- First reduction in a toy gearbox: it takes the drive from an upright motor and hands it to two gears, left and right.
- It turns on a fixed 2 mm steel pin. Datum: the pin's axis, and the plane across it that holds the motor's axis.
- Driver: acetal pinion, 10 teeth, module 0.45, 20°, 5.76 mm across, toothed from 8.3 to 11.3 mm above the pin. Ratio 4.2.
- Driven: two acetal gears, 48 teeth, module 0.4, profile shift −0.6, at 11.56 mm centres, teeth within 1.1 mm of the plane. Ratio 4.8. Their fixed 2 mm pins run on behind the plane, past this gear's rim, with their near sides 10.56 mm from its axis.
- Stops: boss faces 5.45 mm behind the plane and 2.1 mm before it; a curved pad 4.35 mm behind, 9.1 to 9.9 mm from the pin, at the top.
- Up to 1,667 rpm; 2.5 mN m at the motor when stalled.
- Needed yearly: 300,000.

The two ratios settle the tooth counts: 42 crown teeth for the motor's pinion, and a 10-tooth pinion of its own for the 48-tooth gears. Both neighbours are acetal, so this gear is moulded in nylon, which wears well against it.

The crown teeth are 1.1 mm high and stand between 9 and 10.2 mm from the pin. Their flanks change along that length, because the motor's pinion rolls at a different radius at each point. The disc behind them is 1.2 mm thick with a flat back, so the rim can lean on the pad when the pinion pushes it away.

The small pinion is 3.8 mm long, which covers the driven gears' 2.2 mm with room for end play, and its profile is shifted against undercut. A 5.5 mm collar carries its inner end. The bore is 2.2 mm, a free fit over 7.2 mm of pin.

The model, in FreeCAD:

```python
"""Crown gear. The flat back of its rim runs on the case's pad."""

import FreeCAD as App
import Part
from FreeCAD import Vector
from math import acos, copysign, cos, pi, radians, sin, tan


class Teeth:
    def __init__(self, count, module, shift, addendum, thinning):
        self.count = count
        self.module = module
        self.shift = shift
        self.addendum = addendum
        self.thinning = thinning


DRAFT = 1
INSIDE_R = 0.3
PINION_TEETH = Teeth(10, 0.45, 0.45, 0.95, 0)
CROWN_PINION_TEETH = Teeth(10, 0.4, 0.45, 0.98, 0)
PRESSURE_ANGLE, DEDENDUM = radians(20), 1.25
CROWN_COUNT, CROWN_INNER_R, CROWN_R, CROWN_BACKLASH = 42, 9, 10.2, 0.09
CROWN_FRONT = 1.8
CROWN_BACK = -5.4
CROWN_TIP, CROWN_ROOT, CROWN_COLLAR_D = -2, -3.1, 5.5
PIN_D = 2
HUB_D = 4.2
WEB = 1.2
BORE_LEAD = 0.2
RUNNING_PLAY = 0.2
GATES, GATE_WELL_D, GATE_WELL = 3, 1.6, 0.3
CROWN_GATES = (4, CROWN_ROOT - WEB + GATE_WELL)
SLOPE = tan(radians(DRAFT))
CENTRE = [(0, 0)]
ORIGIN, UP = Vector(0, 0, 0), Vector(0, 0, 1)


def posts(places, d, root, tip):
    """Round posts or pockets, d across at the root and drafted toward the tip."""
    height = abs(tip - root)
    way = Vector(0, 0, copysign(1, tip - root))
    return [Part.makeCone(d / 2, d / 2 - height * SLOPE, height, Vector(x, y, root), way) for x, y in places]


def bore(part, d, mouth, end):
    """A hub's bore, chamfered where its shaft enters."""
    base = Vector(0, 0, mouth)
    part = part.cut(Part.makeCylinder(d / 2, end - mouth, base))
    return part.cut(Part.makeCone(d / 2 + BORE_LEAD, d / 2, BORE_LEAD, base))


def polar(r, angle):
    return (r * cos(angle), r * sin(angle))


def ring(r, count):
    """Places evenly spaced round the origin."""
    return [polar(r, 2 * pi * k / count) for k in range(count)]


def gate_wells(part, r, floor):
    """Wells in a back face that keep the gates' scars under it."""
    return part.cut(posts(ring(r, GATES), GATE_WELL_D, floor - GATE_WELL, floor))


def base_r(teeth):
    return teeth.module * teeth.count / 2 * cos(PRESSURE_ANGLE)


def root_r(teeth):
    return teeth.module * (teeth.count / 2 + teeth.shift - DEDENDUM)


def half_tooth(teeth, r):
    """Half the angle that an involute tooth takes at radius r."""
    pressure = acos(min(base_r(teeth) / r, 1))
    at_pitch = (pi / 2 + 2 * teeth.shift * tan(PRESSURE_ANGLE) - teeth.thinning / teeth.module) / teeth.count
    return at_pitch + tan(PRESSURE_ANGLE) - PRESSURE_ANGLE - tan(pressure) + pressure


def gear_outline(teeth, level):
    """Involute teeth with round roots; the first points along x."""
    tip = teeth.module * (teeth.count / 2 + teeth.shift + teeth.addendum)
    foot = max(base_r(teeth), root_r(teeth) + 0.3 * teeth.module)
    radii = [foot + (tip - foot) * share for share in (0, 0.15, 0.4, 0.7, 1)]
    pitch = 2 * pi / teeth.count
    edges = []
    for k in range(teeth.count):
        middle = k * pitch
        rise = [Vector(*polar(r, middle - half_tooth(teeth, r)), level) for r in radii]
        fall = [Vector(*polar(r, middle + half_tooth(teeth, r)), level) for r in reversed(radii)]
        crest = Vector(*polar(tip, middle), level)
        root = Vector(*polar(root_r(teeth), middle + pitch / 2), level)
        following = Vector(*polar(foot, middle + pitch - half_tooth(teeth, foot)), level)
        rising, falling = Part.BSplineCurve(), Part.BSplineCurve()
        rising.interpolate(rise)
        falling.interpolate(fall)
        edges += [
            rising.toShape(),
            Part.Arc(rise[-1], crest, fall[0]).toShape(),
            falling.toShape(),
            Part.Arc(fall[-1], root, following).toShape(),
        ]
    return Part.Face(Part.Wire(edges))


def crown_tooth():
    """A face-gear tooth: at each radius, the rack that the motor pinion rolls on there."""
    sections = []
    for share in (0, 0.2, 0.5, 1.1):
        r = CROWN_INNER_R + share * (CROWN_R - CROWN_INNER_R)
        rolling = r * PINION_TEETH.count / CROWN_COUNT
        flank = tan(acos(base_r(PINION_TEETH) / rolling))
        half = rolling * (pi / PINION_TEETH.count - half_tooth(PINION_TEETH, rolling)) - CROWN_BACKLASH / 2
        crest = min(CROWN_TIP, -base_r(PINION_TEETH) ** 2 / rolling)  # eased at the inner end, to clear the pinion's roots
        root, tip = [half - (level + rolling) * flank for level in (CROWN_ROOT, crest)]
        corners = [(-root, CROWN_ROOT), (root, CROWN_ROOT), (tip, crest), (-tip, crest), (-root, CROWN_ROOT)]
        sections.append(Part.makePolygon([Vector(r, y, z) for y, z in corners]))
    return Part.makeLoft(sections, True, False, False, 8)


def hub_roots(part, *levels):
    """The circles where a hub meets its web."""
    circles = [e for e in part.Edges if isinstance(e.Curve, Part.Circle)]
    return [
        min((e for e in circles if abs(e.CenterOfMass.z - level) < 1e-4), key=lambda e: e.Curve.Radius)
        for level in levels
    ]


tooth = crown_tooth()
crown = Part.makeCylinder(CROWN_R + WEB, WEB, Vector(0, 0, CROWN_ROOT - WEB))
crown = crown.multiFuse([tooth.rotated(ORIGIN, UP, 360 * k / CROWN_COUNT) for k in range(CROWN_COUNT)])
rim = Part.makeCylinder(CROWN_R, -2 * CROWN_BACK, Vector(0, 0, CROWN_BACK))
crown = crown.common(rim.rotated(ORIGIN, UP, 180 / CROWN_COUNT))
hub = posts(CENTRE, HUB_D, CROWN_ROOT - WEB, CROWN_BACK)
collar = posts(CENTRE, CROWN_COLLAR_D, CROWN_ROOT, CROWN_TIP)
crown = crown.multiFuse(hub + collar).removeSplitter()
crown = crown.makeFillet(INSIDE_R, hub_roots(crown, CROWN_ROOT - WEB, CROWN_ROOT))
crown = crown.fuse(gear_outline(CROWN_PINION_TEETH, CROWN_TIP).extrude(Vector(0, 0, CROWN_FRONT - CROWN_TIP)))
crown = bore(crown, PIN_D + RUNNING_PLAY, CROWN_BACK, CROWN_FRONT)
crown = gate_wells(crown, *CROWN_GATES)

result = crown
Part.show(result)
```
